A drone's circuit boards lie in a printed plastic box that must keep out rain and rinsing water, and this seal goes between box and lid. About the box's centre, the lid has a recess of 158 × 90 mm with 6 mm corners, 2 mm deep. The box's flat rim lies against it, round an opening of 150 × 82 mm with 2 mm corners. Ten M3 screws outside the recess draw the lid's edge down onto the rim. The lid is taken off for repairs, and the seal should stay on it. The yearly need is 200.

The lid's edge lands on the rim, so the recess, not the screws' torque, sets the squeeze. That calls for a seal that closes at low force, since printed plastic bows between screws. Closed-cell EPDM foam does this and stands water and weather.

It is 3 mm thick and is pressed to 2 mm, a squeeze of one third, which also takes up unevenness in two printed faces.

The ring measures 157 × 89 mm outside, 0.5 mm inside the recess's wall all round, so it drops in without folding. Its inside follows the box's opening at 150 × 82 mm, which makes it 3.5 mm wide. The screws all lie outside it, and it needs no holes.

It is laser-cut in one piece from self-adhesive sheet. There is no joint to leak and no die to pay for at 200 a year, and the adhesive holds it to the lid.

The model, in build123d:

```python
"""Box gasket."""

from build123d import *

SIDES = ((-1, -1), (1, -1), (1, 1), (-1, 1))
BOX = (172, 104)
BOX_RIM = 11
BOX_GASKET_T = 3
BOX_GASKET_W = 3.5
CUT = Mode.SUBTRACT


def outline(corners, inset=0):
    """A sketch through corners (x, y) or (x, y, radius)."""
    area = sum(a[0] * b[1] - a[1] * b[0] for a, b in zip(corners, [*corners[1:], corners[0]]))
    with BuildSketch() as sketch:
        Polygon(*[c[:2] for c in corners[::1 if area > 0 else -1]], align=None)
        for corner in corners:
            if len(corner) > 2:
                fillet(sketch.vertices().sort_by_distance((*corner[:2], 0))[0], corner[2])
        if inset:
            offset(amount=-inset)
    return sketch.sketch


def box_plan(inset=0):
    return outline([(sx * BOX[0] / 2, sy * BOX[1] / 2, 13) for sx, sy in SIDES], inset)


with BuildPart() as gasket:
    extrude(box_plan(BOX_RIM - BOX_GASKET_W), amount=BOX_GASKET_T)
    extrude(box_plan(BOX_RIM), amount=BOX_GASKET_T, mode=CUT)

result = gasket.part
```
